This part joins a flared plastic tube to the port of a pump for hot acids. Datum: the port's outer seat, z outward; mm.

Port, below z 0:
- thread G3/4, 15.3 deep, with an O-ring seat 30 across and 1.2 deep for a 27 × 1.5 ring, which must stay out of the liquid;
- floor 24.5 across at 18.1, with a ring groove 21.8/18.2, 2.5 deep, in PTFE, to seal in;
- a 16 passage beyond, and a 34 spot face round the seat.

Tube side:
- PFA tube 19 × 16, its end flared to slip over this part;
- a union nut M27 × 2 that spans z 15 to 45 when tight and presses the tube with a shoulder at z 42.

Liquid to 100 °C and 0.5 MPa, acids and alkalis; no metal or rubber wetted. It is tightened with a spanner. 1200 a year.

PFA matches the tube and resists the liquid. The walls are too thick and uneven to mould well, so the body is turned from rod and its hexagon milled.

A lip 2.5 mm long at the inner end does the sealing. It measures 21.9/18.1 mm, 0.1 mm tight on each diameter, so it seals whatever the thread's tightness. The O-ring under the shoulder only backs it up. The G3/4 stud is 13 mm long and ends in a plain pilot, 24 mm across, that leads the lip in.

The bore is 16 mm up to the lip. The nose is 20 mm across, tapered to 18 mm at its tip, so that the flare slips on. It ends at z 40.5, one tube wall short of the nut's shoulder, and the tube is pinched there.

The M27 thread runs from z 17 to 33, behind a 3 mm relief. A 30 mm hexagon from z 6 to 13 clears the spot face.

The part in build123d (millimetres):

```python
"""Liquid fitting."""

from collections import namedtuple
from build123d import *

Thread = namedtuple("Thread", "d pitch drill flank", defaults=[60])
M27 = Thread(27, 2, 25)
PIPE_3_4 = Thread(26.44, 1.814, 24.5, 55)
TIGHT = 0.1
EDGE, CHAMFER = 0.5, 1
RELIEF_W = 3
PASSAGE = 16
Union = namedtuple("Union", "nut_d nut_l body_d body_l tube wall bore thread thread_l flats hex_d stud stud_l neck_l pilot_l lip_l")
LIQUID = Union(nut_d=33.5, nut_l=30, body_d=28, body_l=14,
               tube=19, wall=1.5, bore=PASSAGE, thread=M27, thread_l=19,
               flats=30, hex_d=33, stud=PIPE_3_4, stud_l=13, neck_l=2.5, pilot_l=5, lip_l=2.5)
NUT_GAP = 1
NUT_END = 3
HEX_FROM = 6
HEX_TO = 13
LIP_D, LIP_BORE = 21.8, 18.2  # the ring groove in each liquid port's floor, which grips the fitting's lip on both flanks
ON = (Align.CENTER, Align.CENTER, Align.MIN)


def section(*points):
    """Half section of a round piece, from (diameter, z) points."""
    with BuildSketch(Plane.XZ) as half:
        Polygon(*[(d / 2, z) for d, z in points], align=None)
    return half.sketch


def recess(inner, outer, z, height):
    """Cuts a ring or, with inner 0, a bore about the axis."""
    revolve(section((inner, z), (outer, z), (outer, z + height), (inner, z + height)), Axis.Z, mode=Mode.SUBTRACT)


def flats(across, z, height, count=6):
    with Locations((0, 0, z)), PolarLocations(across, count, start_angle=90):
        Box(across, 2 * across, height, align=ON, mode=Mode.SUBTRACT)


def nose_end(u):
    """The nose stops one tube wall short of the nut's shoulder."""
    return u.body_l + NUT_GAP + u.nut_l - NUT_END - u.wall


def stud_end(u):
    return -u.stud_l - u.pilot_l - u.lip_l


def lip_outline(u, d, lead):
    """One flank of the sealing lip, from its tip."""
    return [(d + lead, stud_end(u)), (d, stud_end(u) + EDGE), (d, stud_end(u) + u.lip_l)] if u.lip_l else []


def stud_outline(u):
    pilot_d = u.stud.drill - EDGE
    return [*lip_outline(u, LIP_D + TIGHT, -EDGE), (pilot_d, -u.stud_l - u.pilot_l), (pilot_d, -u.stud_l),
            (u.stud.d, CHAMFER - u.stud_l), (u.stud.d, 0), (u.hex_d, 0)]


def socket_outline(u):
    return [*lip_outline(u, LIP_BORE - TIGHT, EDGE), (u.bore, -u.stud_l - u.pilot_l)]


def nose_outline(u):
    nose_d, tip, shoulder = u.tube + CHAMFER, nose_end(u), u.body_l + u.thread_l
    return [(nose_d - 2 * CHAMFER, tip), (nose_d, tip - CHAMFER), (nose_d, shoulder), (u.thread.drill - EDGE, shoulder),
            (u.thread.d, shoulder - CHAMFER), (u.thread.d, u.body_l), (u.body_d, u.body_l), (u.body_d, HEX_TO), (u.hex_d, HEX_TO)]


u = LIQUID

with BuildPart() as p:
    revolve(section(*socket_outline(u)[::-1], *stud_outline(u), *nose_outline(u)[::-1], (u.bore, nose_end(u))), Axis.Z)
    recess(u.stud.drill - EDGE, u.stud.d, 0, -u.neck_l)
    recess(u.thread.drill - EDGE, u.thread.d, u.body_l, RELIEF_W)
    flats(u.flats, HEX_FROM, HEX_TO - HEX_FROM)

result = p.part
```
